Air enters a ceiling fan filter unit through a 320 mm opening in its flat top panel, but the fan wheel's eye is smaller. This part bridges the two. Heights in mm from the panel's upper face.

- Lead 0.27 m³/s smoothly into the eye, which is 230 across inside. Its edge is at -8, and below -10 it rounds outward.
- Keep 2 to 4 mm from the wheel, which turns at 1300 rpm.
- Close the rest of the opening against 120 Pa from inside.
- Come off from above, so that the wheel can be lifted out. The panel has four M4 threads on a 336 mm circle.
- Stay below the control box, which hangs 2.7 above the panel at one corner.
- Work in room air at 5 to 40 °C without rusting or flaking.
- 3,000 pieces a year.

A round, flared sheet part is a natural job for spinning. I take 0.91 mm aluminium 3003-H14, which is soft enough to form, and anodise it black, so there is no paint to flake.

The throat is 222 mm inside and 223.8 mm outside. That leaves 3.1 mm to the eye, and 2.8 mm where the flare passes over its edge. The ring reaches 13.7 mm down, 5.7 mm past that edge, so air is released inside the wheel.

A flare of about 11 mm radius on the air side leads into the throat. The ring is spun as a dish and its bottom cut out at 220 mm, where the speed is 0.27 / 0.038 = 7.1 m/s. The cut edge turns inward, away from the wheel.

The 350 mm flange overlaps the panel by 15 mm all round. Pressure lifts it with 120 × 0.041 = 5 N, little for four screws.

The model, in OpenSCAD:

```openscad
// Inlet ring.

$fn = 240;

M4_HOLE = 4.5;
RING_D = 350;
RING_T = 0.91;
RING_PCD = 336;
THROAT = 222;
RING_R = 10;
RING_DROP = 13;
RING_NOSE = 2;
RING_BORE = 220;

eps = 0.1;

// centres of the two bends, as [radius, z]
nose = [THROAT / 2 - RING_NOSE, RING_NOSE - RING_DROP];
mouth = [THROAT / 2 + RING_T + RING_R, -RING_R];

function arc(c, r, from, to, steps) =
    [for (i = [0:steps]) let (a = from + (to - from) * i / steps) c + r * [cos(a), sin(a)]];

// angle at which a nose arc of radius r meets the bore
function bore_angle(r) = -acos((RING_BORE / 2 - nose[0]) / r);

module profile() {
    polygon(concat(
        arc(nose, RING_NOSE, bore_angle(RING_NOSE), 0, 6),
        arc(mouth, RING_R + RING_T, 180, 90, 16),
        [[RING_D / 2, RING_T], [RING_D / 2, 0]],
        arc(mouth, RING_R, 90, 180, 16),
        arc(nose, RING_NOSE + RING_T, 0, bore_angle(RING_NOSE + RING_T), 6)
    ));
}

module ring() {
    difference() {
        rotate_extrude() profile();
        for (k = [0:3])
            rotate([0, 0, 90 * k])
                translate([RING_PCD / 2, 0, -eps])
                    cylinder(d = M4_HOLE, h = RING_T + 2 * eps, $fn = 96);
    }
}

ring();
```
